- Holds the turning ball screw nut that lifts a robot's tool shaft, and the motor that drives it.
- Datum: shaft axis, at the top of the chassis' two side walls; x forward.
- Nut bearing: Ø56 body, flange seat at height 72, six M4 on a 64 mm circle. Its Ø4.5 screw holes let it settle 0.25 mm sideways before tightening, and nothing else may limit that.
- Motor plate: seats at height 48, four M4 at x = −138.4 and −108.4, y = ±37.
- Walls: M5 screws from below at x = −137 and −51, y = ±37; Ø4 pins at x = −147, y = ±37.
- Belts run rearward from the shaft below height 39. Behind x = −44 they need 30 mm clear on each side.
- Load: 750 N peak along the shaft, either way; 110 N belt pull at height 33.5.
- Hood's inside: y = ±49 beside the front legs, narrowing to ±44 beside the shaft at height 72.
- Yearly need: 1,000.

The nut hangs 51 mm ahead of the front screws, and belts occupy the middle. That leads to a table on four legs with a ring at its front. The shape is open from above and below, so a gravity die in A356 makes it without a core, and only seats and holes are machined.

The legs are 10 mm wide and stand outside the belts. Two rails join them and carry the motor plate. A 9 mm bridge, 75 mm wide, leads to the ring. Just ahead of the rails the peak load bends it by 750 × 42 N mm; over 75 × 9² / 6 = 1,012 mm³ that is 31 MPa, low for this alloy.

The ring is Ø76 outside and bored Ø56.6, which leaves 0.3 mm round the nut's bearing and so doesn't limit its float. One pin fits a reamed hole. The other fits a slot pointing at the first, so it only fixes the angle and small errors in spacing don't jam.

CAD program (build123d, mm):

```python
"""Nut bracket. The brief's datum lies at x = 600, z = 270 here; the quill is the tool shaft."""

import functools
import math
from build123d import *

QUILL_X = 600
PITCH = {3: 0.5, 4: 0.7, 5: 0.8, 6: 1.0, 8: 1.25, 10: 1.5}
STOCK, DRAFT, LEAD_IN, PLAY = 1.5, 2, 0.5, 0.04
DOWEL_D = 4
DOWEL_DEPTH = 6
BRACKET_THREAD = 10
LEG_THREAD = 11.5
WALL_Z = 270
NUT_RING_D = 56
NUT_PCD = 64
SCREW_SEAT_Z = 342
LEG_XS, LEG_Y, LEG_W = [(447, 469), (538, 556)], 37, 10
RAIL_Z0, RAIL_Z1, BRIDGE_Z = 298, 318, 312
BRIDGE_X, BRIDGE_WAIST = 536, 37.5
LEG_SCREWS = [(x, y) for x in (463, 549) for y in (-LEG_Y, LEG_Y)]
LEG_DOWELS = [(453, y) for y in (-LEG_Y, LEG_Y)]
DOWEL_SLOT_W, DOWEL_SLIDE = DOWEL_D + PLAY, 1  # the first pin places the bracket; the second only clocks it, in a slot that points at the first
LEG_DRAFT = 0.9
RAIL_HALF = (31, 43)
BRIDGE_T, RING_R = 9, 38
SCREW_SEAT_D = NUT_RING_D + 0.6  # the screw nut floats here: it finds its place on the quill, which is stroked before the six screws are tightened
HTD_5M = dict(pitch=5, back=1.17, land=0.57, tooth=(2.06, 1.49, 0.43), groove=(2.16, 1.6, 0.48), flange=1.5)
LIFT_BELT = dict(HTD_5M, width=9, teeth=77, small=22, large=33, z=303.5)
LIFT_SLOTS = (30, 2 * LEG_Y)


def tan(degrees):
    return math.tan(math.radians(degrees))


def polar(radius, degrees, x=0):
    return x + radius * math.cos(math.radians(degrees)), radius * math.sin(math.radians(degrees))


def circle_of(diameter, count, start=0, x=0):
    return [polar(diameter / 2, start + k * 360 / count, x) for k in range(count)]


def pitch_radius(belt, wheel):
    return belt[wheel] * belt["pitch"] / (2 * math.pi)


def centres(belt):
    """Distance between the pulleys' axes that the belt's length gives."""
    small, large, span = pitch_radius(belt, "small"), pitch_radius(belt, "large"), 100
    for _ in range(20):
        lean = math.asin((large - small) / span)
        span = (belt["teeth"] * belt["pitch"] - small * (math.pi - 2 * lean) - large * (math.pi + 2 * lean)) / (2 * math.cos(lean))
    return round(span, 2)


def slots(x, pitch):
    return [(x + dx * pitch[0] / 2, dy * pitch[1] / 2) for dx in (-1, 1) for dy in (-1, 1)]


LIFT_X = QUILL_X - centres(LIFT_BELT)
NUT_SCREWS = circle_of(NUT_PCD, 6, 30, QUILL_X)


def level(z):
    return Plane.XY.offset(z)


def under(z):
    """A face at height z that looks down; x and y of its holes stay the piece's own."""
    return Plane((0, 0, z), (1, 0, 0), (0, 0, -1))


def spots(face, points):
    flip = -1 if face.z_dir.Z < -0.5 else 1
    return [face.location * Pos(u, flip * v) for u, v in points]


def turned(profile, x=0, mode=Mode.ADD):
    """Revolves (radius, z) points about an upright axis at x."""
    revolve(Face(Wire.make_polygon([(x + r, 0, z) for r, z in profile])), Axis((x, 0, 0), (0, 0, 1)), mode=mode)


def sink(face, points, profile):
    """Cuts a hole of (radius, depth) steps into the face at each point."""
    tool = Solid.revolve(Face(Wire.make_polygon([(0, 0, -profile[0][1]), *((r, 0, -d) for r, d in profile),
                                                 *([(0, 0, -profile[-1][1])] if profile[-1][0] else [])])), 360, Axis.Z)
    add([place * tool for place in spots(face, points)], mode=Mode.SUBTRACT)


def drill_depth(m, depth):
    return depth + 2.5 * PITCH[m]


def tapped(face, points, m, depth):
    core = (m - PITCH[m]) / 2
    sink(face, points, [(m / 2, -0.5), (m / 2, depth), (core, depth), (core, drill_depth(m, depth)), (0, drill_depth(m, depth) + 0.6 * core)])


def reamed(face, points, d, depth):
    core = round(d) / 2 - 0.1
    sink(face, points, [(d / 2 + 0.3, -0.5), (d / 2 + 0.3, 0), (d / 2, 0.3), (d / 2, depth), (core, depth), (core, depth + 1), (0, depth + 1 + 0.6 * core)])


def seat(face, point, d, depth, above=0.5):
    """A bore with a flat floor and a lead-in."""
    sink(face, [point], [(d / 2 + LEAD_IN, -above), (d / 2 + LEAD_IN, 0), (d / 2, LEAD_IN), (d / 2, depth)])


def pad(x0, x1, y0, y1, z0, z1, corner, draft=DRAFT):
    """A drafted block with round corners that has its size at z1 and widens toward z0."""
    grow = abs(z1 - z0) * tan(draft)
    rims = [Pos((x0 + x1) / 2, (y0 + y1) / 2, z) * Wire.make_rect(x1 - x0 + 2 * g, y1 - y0 + 2 * g) for z, g in ((z0, grow), (z1, 0))]
    return Solid.make_loft([w.fillet_2d(corner + g, w.vertices()) for w, g in zip(rims, (grow, 0))], ruled=True)


def boss(x, y, d, z0, z1, draft=DRAFT):
    return Solid.make_cone(d / 2 + abs(z1 - z0) * tan(draft), d / 2, abs(z1 - z0), Plane((x, y, z0), (1, 0, 0), (0, 0, z1 - z0)))


def slab(x0, x1, y0, y1, z0, z1):
    return Solid.make_box(x1 - x0, y1 - y0, z1 - z0, Plane((x0, y0, z0)))


def bridge_outline(z, inset):
    half, r, x = BRIDGE_WAIST - inset, RING_R + 1.2 - inset, QUILL_X - 22
    touch = polar(r, 94, QUILL_X)
    corners = [(*touch, z), (x, half, z), (BRIDGE_X + inset, half, z), (BRIDGE_X + inset, -half, z), (x, -half, z), (touch[0], -touch[1], z)]
    return Wire([*Wire.make_polygon(corners, close=False).edges(), Edge.make_three_point_arc(corners[-1], (QUILL_X + r, 0, z), corners[0])])


@functools.cache
def nut_bracket_casting():
    with BuildPart() as bracket:
        add(Solid.make_loft([bridge_outline(BRIDGE_Z, 0), bridge_outline(BRIDGE_Z + BRIDGE_T, BRIDGE_T * tan(DRAFT))], ruled=True))
        add(boss(QUILL_X, 0, 2 * RING_R, BRIDGE_Z + 1, SCREW_SEAT_Z + STOCK, 1.2))
        with BuildPart(mode=Mode.PRIVATE) as blend:  # where the ring meets the bridge
            deck = BRIDGE_Z + BRIDGE_T
            turned([(0, deck), (RING_R + 3.5, deck), (RING_R + 1.3, deck + 0.9), (RING_R + 0.3, deck + 3), (0, deck + 3)], QUILL_X)
            extrude(Face(bridge_outline(deck, 0.5)), 4, dir=(0, 0, 1), taper=DRAFT, mode=Mode.INTERSECT)
        add(blend.part)
        for side in (-1, 1):
            y0, y1 = sorted(side * y for y in RAIL_HALF)
            add([pad(LEG_XS[0][0] - 3, LEG_XS[1][1] + 1, y0, y1, BRIDGE_Z, z, 5) for z in (RAIL_Z0, RAIL_Z1 + STOCK)])
            add([pad(*xs, side * LEG_Y - LEG_W / 2, side * LEG_Y + LEG_W / 2, RAIL_Z0 + 1, WALL_Z - STOCK, 4.5, LEG_DRAFT) for xs in LEG_XS])
        add(boss(QUILL_X, 0, NUT_RING_D - 2 * STOCK - 2, BRIDGE_Z - 1, SCREW_SEAT_Z + 3, 1.2), mode=Mode.SUBTRACT)
    return bracket.part


with BuildPart() as bracket:
    add(nut_bracket_casting())
    add(slab(400, 660, -60, 60, WALL_Z, SCREW_SEAT_Z), mode=Mode.INTERSECT)
    add(slab(400, BRIDGE_X - 2, -60, 60, RAIL_Z1, SCREW_SEAT_Z), mode=Mode.SUBTRACT)
    seat(level(SCREW_SEAT_Z), (QUILL_X, 0), SCREW_SEAT_D, SCREW_SEAT_Z - BRIDGE_Z + 1)
    tapped(level(SCREW_SEAT_Z), NUT_SCREWS, 4, BRACKET_THREAD)
    tapped(level(RAIL_Z1), slots(LIFT_X, LIFT_SLOTS), 4, BRACKET_THREAD)
    tapped(under(WALL_Z), LEG_SCREWS, 5, LEG_THREAD)
    reamed(under(WALL_Z), LEG_DOWELS, DOWEL_D, DOWEL_DEPTH + 1)
    with BuildSketch(level(WALL_Z)):
        with Locations(LEG_DOWELS[1]):
            SlotCenterToCenter(DOWEL_SLIDE, DOWEL_SLOT_W, rotation=90)
    extrude(amount=DOWEL_DEPTH + 1, mode=Mode.SUBTRACT)

result = bracket.part
```
